Each of these pistons is pushed by air from both ends and turns a pinion beside it. Distances are in mm; lengthwise ones are from the pinion's axis.

- Bore: 18 H8, its axis 15 from the pinion's. Covers at 46.5 in front and 48.5 behind, each with a rubber gasket inside it that has a 19.2 hole. The bore is full size only from 11.1 each way out to 44.6 in front and 46.6 behind.
- Pinion: module 0.8, 20 teeth, 20° pressure angle.
- Travel: 13.3 each way from the middle; up to 14 with the stop removed, without hitting the pinion.
- Load: 254 N at the teeth. A stop bolt bears on the front face with 509 N.
- Carries at each end an 18 × 13 × 2.3 U-cup and a plastic guide ring 2.3 wide, 15.6 inside and 17.85 outside, which must stay in full bore.
- Carries a 4 × 10 rod magnet on the side away from the pinion, held by a push-in clip for an 8 mm bore.
- A bar must be able to hold it in position, from the rear, during assembly.
- Dry, unlubricated air; bores, seals, guide rings and teeth are greased for life at assembly; 80,000 a year.

The air brings no oil to renew the grease, so I turn the piston from free-machining 303 stainless, which resists rust where the grease wears thin. It is 65 mm long and 17.6 mm across; the guide rings run on the bore, not the metal.

Each head is 8.5 mm long and holds the seal groove, then the ring groove. At 13.3 mm of travel the inner ring's edge is still 11.8 mm from the pinion's axis, in full bore. Between the heads a flat carries 17 tooth gaps. At 14 mm of travel the heads clear the pinion by 3 mm.

The teeth are 8.1 mm wide at their tips. Bending stress is about 254 / (8.1 × 0.8 × 0.48) = 82 MPa, so they stay unhardened; wear needs testing.

The magnet lies lengthwise in a slot milled in the back, 15 mm from the front face. An M4 thread in the rear face, 3 mm off centre, takes the setting bar and shows which way the rack faces.

CAD program (CadQuery, mm):

```python
"""Rack piston, along z from its front face, with the rack toward +x. At mid travel the pinion's axis is at z = 32.5, x = 15."""

from math import pi, radians, tan
import cadquery as cq

BREAK = 0.3
DRILL_POINT = 140
BORE_D = 18
BORE_X = 15
M4 = 4
M4_TAP_DRILL = 3.3
MODULE, TEETH, PRESSURE_ANGLE, BACKLASH = 0.8, 20, 20, 0.04
PITCH_R, TOOTH_PITCH = MODULE * TEETH / 2, pi * MODULE
PISTON_D, PISTON_L, RACK_GAPS = 17.6, 65, 17  # without its stop bolt it lands on the front cover, all heads 3 clear of the pinion
PISTON_CHAMFER = 1  # keeps the head clear of the squeezed gasket at the end of the full swing
SEAL_AT, SEAL_GROOVE_W, SEAL_GROOVE_D = 1.4, 2.6, 13
RING_AT, RING_GROOVE_W, RING_GROOVE_D, HEAD_L = 5, 2.5, 15.6, 8.5
RACK_PITCH_X = BORE_X - PITCH_R
RACK_TIP_X = RACK_PITCH_X + MODULE
MAGNET_AT = 15
MAGNET_SLOT_W, MAGNET_SLOT_L, MAGNET_FLOOR_X = 4.2, 13, -2.8
CLIP_SEAT_D = 8
CLIP_SEAT_X = -6.5
SETTING_THREAD, SETTING_X = (M4, 6, M4_TAP_DRILL, 8), -3  # off centre in the rear face: holds, clocks and draws the piston


def turned(points):
    """A turned shape, from (radius, z) corners."""
    return cq.Workplane("XZ").polyline(points).close().revolve(360, (0, 0, 0), (0, 1, 0))


def point_length(d):
    return d / 2 / tan(radians(DRILL_POINT / 2))


def hole_shape(steps, mouth):
    """What drills and taps take out below z = 0: (diameter, depth) steps, with a chamfer at the mouth."""
    corners, z = [(0, 0), (steps[0][0] / 2 + mouth, 0)], -mouth
    for d, depth in steps:
        corners += [(d / 2, z), (d / 2, -depth)]
        z = -depth
    return turned([*corners, (0, z - point_length(steps[-1][0]))])


def tapped(sizes):
    return hole_shape([sizes[:2], sizes[2:]], BREAK)


PISTON_GROOVES = [(z, w, d) for at, w, d in ((SEAL_AT, SEAL_GROOVE_W, SEAL_GROOVE_D), (RING_AT, RING_GROOVE_W, RING_GROOVE_D))
                  for z in (at, PISTON_L - at - w)]


piston = cq.Workplane("XY").circle(PISTON_D / 2).extrude(PISTON_L).edges("%CIRCLE").chamfer(PISTON_CHAMFER)
for z, w, d in PISTON_GROOVES:
    piston = piston.cut(turned([(d / 2, z), (BORE_D / 2, z), (BORE_D / 2, z + w), (d / 2, z + w)]))

# The flat between the heads, and the rack's tooth gaps
flank, half_gap = tan(radians(PRESSURE_ANGLE)), TOOTH_PITCH / 4 + BACKLASH / 2
gap = [(x, side * (half_gap + x * flank)) for x, side in ((-1.25 * MODULE, -1), (1.25 * MODULE, -1), (1.25 * MODULE, 1), (-1.25 * MODULE, 1))]
flat = (
    cq.Workplane("XY", origin=(RACK_TIP_X, 0, PISTON_L / 2))
    .box(PISTON_D, PISTON_D, PISTON_L - 2 * HEAD_L, centered=(False, True, True))
)
gaps = (
    cq.Workplane("XZ", origin=(RACK_PITCH_X, 0, PISTON_L / 2))
    .placeSketch(cq.Sketch().rarray(1, TOOTH_PITCH, 1, RACK_GAPS).polygon([*gap, gap[0]]))
    .extrude(PISTON_D / 2, both=True)
)
piston = piston.cut(flat).cut(gaps)

# The magnet's slot, and the seat of its clip
magnet_slot = (
    cq.Workplane("YZ", origin=(MAGNET_FLOOR_X, 0, MAGNET_AT))
    .slot2D(MAGNET_SLOT_L, MAGNET_SLOT_W, 90)
    .extrude(-PISTON_D / 2)
)
clip_seat = (
    cq.Workplane("YZ", origin=(CLIP_SEAT_X, 0, MAGNET_AT))
    .circle(CLIP_SEAT_D / 2)
    .extrude(-PISTON_D / 2)
)
piston = piston.cut(magnet_slot).cut(clip_seat)
piston = piston.cut(tapped(SETTING_THREAD).translate((SETTING_X, 0, PISTON_L)))

result = piston
```
